This nut closes the top of a 30 t jack's cylinder. It has three jobs: it guides the ram, it ends the stroke, and it clamps the oil shell. Heights count from the cylinder's end face.

- Cylinder: M80 x 2 inside thread, 13.1 mm deep.
- Piston: 74.9 mm across. It must be stopped 13.1 mm below the end face, with up to 309 kN.
- Ram: 55.8 mm, hard chromed, sliding through. Oil at reservoir pressure must stay in and grit out, with little drag, because springs push the ram home.
- Shell: a 1.9 mm lip with an 80.5 mm mouth lies on the end face, under an aluminium ring 0.91 mm thick and 88.9 mm across. Both must be clamped tight.
- The ram's head comes down to 19.9 mm above the end face.
- Tightened with a large spanner. 2,000 a year.

The end stop decides the material. About 11.8 mm of M80 x 2 thread is engaged. At its root the teeth fill three quarters of that length: 309,000 / (π x 77.8 x 11.8 x 0.75) = 143 MPa of shear. 42CrMo4, with a yield of 750, carries that easily.

The threaded part reaches 15.9 mm below the clamping face. That is the 13.1 mm to the piston's stop plus the lip and the ring. The 89 mm flange covers the whole sealing ring.

The bore is 56 mm, which leaves the ram 0.2 mm. A groove 60.2 mm across takes an O-ring of 2.5 mm cord in 2.2 mm of room. That is a light squeeze of 12%, for little drag.

The hexagon is 68 mm across flats and 10 mm high, and its top stays 1 mm below the ram's head. Thread, bore and groove are turned in one chucking, so the ram runs true to the cylinder.

The part in OpenSCAD (millimetres):

```openscad
/*
Top nut.

It stands on its threaded end: z = 0 lies 13.1 mm below the cylinder's end face.
SHELL_TOP, NUT_FLANGE_TOP, NUT_TOP, FLOOR_Z, NUT_Z and NUT_SEAT_Z count from the underside of the jack's base.
*/

$fn = 96;

STROKE = 152;
SHELL_TOP = 205;
NUT_FLANGE_D = 89;
NUT_FLANGE_TOP = 212;
NUT_AF = 68;
NUT_TOP = 222;
FLOOR_Z = 20;
PISTON_H = 18;
RAM_D = 56;
NUT_THREAD = 80;
// O-ring 55 x 2.5, lightly squeezed for little drag
NUT_GROOVE_D = 60.2;
NUT_GROOVE_Z = 20;
NUT_GROOVE_W = 3.15;
NUT_GASKET_T = 0.91;
RELIEF_W = 3.15;
RELIEF_DEPTH = 1.3;
CHAMFER = 1;
NUT_Z = FLOOR_Z + PISTON_H + STROKE;
NUT_SEAT_Z = SHELL_TOP + NUT_GASKET_T;

NUT_SEAT = NUT_SEAT_Z - NUT_Z;
NUT_HEX_Z = NUT_FLANGE_TOP - NUT_Z;
NUT_H = NUT_TOP - NUT_Z;
NUT_CROWN_D = NUT_AF + 8;

eps = 0.01;

// The solid that an outline of (diameter, z) corners sweeps about Z.
module turned(outline) {
    rotate_extrude()
        polygon([for (p = outline) [p[0] / 2, p[1]]]);
}

// Threaded end with its relief, and the flange.
module body() {
    turned([
        [0, 0],
        [NUT_THREAD - 2 * CHAMFER, 0],
        [NUT_THREAD, CHAMFER],
        [NUT_THREAD, NUT_SEAT - RELIEF_W],
        [NUT_THREAD - 2 * RELIEF_DEPTH, NUT_SEAT - RELIEF_W],
        [NUT_THREAD - 2 * RELIEF_DEPTH, NUT_SEAT],
        [NUT_FLANGE_D, NUT_SEAT],
        [NUT_FLANGE_D, NUT_HEX_Z - 3],
        [NUT_FLANGE_D - 6, NUT_HEX_Z],
        [0, NUT_HEX_Z]
    ]);
}

// Hexagon with turned corners, rooted 1 mm deep in the flange.
module crown() {
    intersection() {
        turned([
            [0, NUT_HEX_Z - 1],
            [NUT_CROWN_D, NUT_HEX_Z - 1],
            [NUT_CROWN_D, NUT_H - 2],
            [NUT_AF - 1, NUT_H],
            [0, NUT_H]
        ]);
        cylinder(d = NUT_AF / cos(30), h = NUT_H + 1, $fn = 6);
    }
}

// Ram bore with its end chamfers and the O-ring groove.
module bore() {
    turned([
        [0, -eps],
        [RAM_D + 1 + 2 * eps, -eps],
        [RAM_D, 0.5],
        [RAM_D, NUT_GROOVE_Z],
        [NUT_GROOVE_D, NUT_GROOVE_Z],
        [NUT_GROOVE_D, NUT_GROOVE_Z + NUT_GROOVE_W],
        [RAM_D, NUT_GROOVE_Z + NUT_GROOVE_W],
        [RAM_D, NUT_H - CHAMFER],
        [RAM_D + 2 * CHAMFER + 2 * eps, NUT_H + eps],
        [0, NUT_H + eps]
    ]);
}

module nut() {
    difference() {
        union() {
            body();
            crown();
        }
        bore();
    }
}

nut();
```
